The start button of a floor-cleaning robot sits flush in the top panel and works a small switch on a board below. 100,000 a year. Heights are from the floor, plan positions from the button's centre, in mm.
- Board: top face at 68. The switch on it is 6 x 6, with terminals out to x ±4.5. Its plunger, 3.5 across, ends at 73 and moves 0.25 at 1.6 N.
- Panel: from 78 to 80, with an opening of 17.5 (x) by 21.5 (y), corner radius 1.7.
- Deck under the panel: from 76 to 78, with an opening of 20.2 by 24.2, corner radius 2.
- The button is laid in from above before the panel goes on, and can't come out afterwards.
- Thumbs press it hard and off centre.

The panel has to trap the button, so I give the cap a flange. The cap is 17 x 21 mm, with 0.25 mm of gap all round. The flange is 1.2 mm wider on each side, which fits the deck's opening with 0.4 mm to spare and can't pass the panel's. It lies 0.3 mm under the panel, so that the cap moves freely.

A post of two crossed ribs, 2.8 mm across at its root, reaches down to the plunger at 73. Two ribbed legs at x ±5.6 pass outside the switch's terminals and end 0.45 mm above the board. The switch bottoms at 0.25 mm, so the legs are only a backstop: they land when a hard push bends or tilts the cap.

ABS, injection moulded in one piece, suits 100,000 a year. The cap is hollow below, with a 1.5 mm roof and 1.4 mm walls, to limit sink marks on the visible face. What stands behind the face should have at most 0.6 of the roof's thickness, which is 0.9 mm: a round post of 2.8 mm and plain legs of 1.4 mm would show as sinks. So the post is a cross of two 0.9 mm ribs, and the legs are 0.9 mm thick at the root. Thinning alone would leave a leg only (0.9 / 1.4)³ = 0.27 of the stiffness of a 1.4 mm one against a hard push off centre. So each leg also has a 0.9 mm rib down the middle of its outer face, over its full length and 0.2 mm into the cap's wall, which begins at x ±7.1. If the rib only touched the wall, its draft would open a gap there too thin to mould. The T has a second moment of 1.4 mm⁴ at the root, against 0.9 mm⁴ for a plain 1.4 mm leg. The gate sits on the flange, out of sight. A 0.3 mm chamfer takes the sharp edge off the top.

The model, in CadQuery:

```python
"""Power key."""

import cadquery as cq

SIDES = (-1, 1)
DRAFT, CORE_DRAFT = 0.6, 1  # degrees, on moulded faces over 3 mm high: on the legs; on the post
TOP = 80
DECK = 78
KEYS = [(-102, 0, 17, 21), (-98, -35, 13, 16), (-98, 35, 13, 16)]  # x, y, length, width
KEY_BOARD_Z = 66.4
KEY_FLANGE = 1.2
KEY_RIB = 0.9  # 0.6 of the roof, so that the post and the legs don't show as sinks
KEY_TRAVEL = 0.25
TACT_H = 5
KEY_SEAT, KEY_STROKE = DECK - 0.3, KEY_TRAVEL + 0.2  # a cap's flange clears the panel; its legs land on the board
PCB = 1.6


def pad(length, width, radius, z0, z1):
    return (
        cq.Workplane("XY", origin=(0, 0, z0))
        .rect(length, width)
        .extrude(z1 - z0)
        .edges("|Z")
        .fillet(radius)
    )


def drafted(x, length, width, z0, z1, draft=DRAFT):
    """The outline has its size at z0 and narrows by the draft down to z1."""
    down = cq.Plane(origin=(x, 0, z0), xDir=(1, 0, 0), normal=(0, 0, -1))
    return cq.Workplane(down).rect(length, width).extrude(z0 - z1, taper=draft)


def key(length, width):
    board = KEY_BOARD_Z + PCB
    roof = TOP - 1.5
    cap = (
        pad(length, width, 1.5, KEY_SEAT, TOP)
        .faces(">Z")
        .edges()
        .chamfer(0.3)
        .union(pad(length + 2 * KEY_FLANGE, width + 2 * KEY_FLANGE, 1.6, KEY_SEAT - 1.4, KEY_SEAT))
        .cut(pad(length - 2.8, width - 2.8, 1, KEY_SEAT - 1.4, roof))
        .union(drafted(0, 2.8, KEY_RIB, roof, board + TACT_H, CORE_DRAFT))
        .union(drafted(0, KEY_RIB, 2.8, roof, board + TACT_H, CORE_DRAFT))
    )
    rib_end = length / 2 - 1.2
    for s in SIDES:
        cap = cap.union(drafted(s * 5.6, KEY_RIB, 4, roof, board + KEY_STROKE))
        # stiffens the leg; runs 0.2 into the wall
        cap = cap.union(drafted(s * (5.6 + rib_end) / 2, rib_end - 5.6, KEY_RIB, roof, board + KEY_STROKE))
    return cap


result = key(*KEYS[0][2:])
```
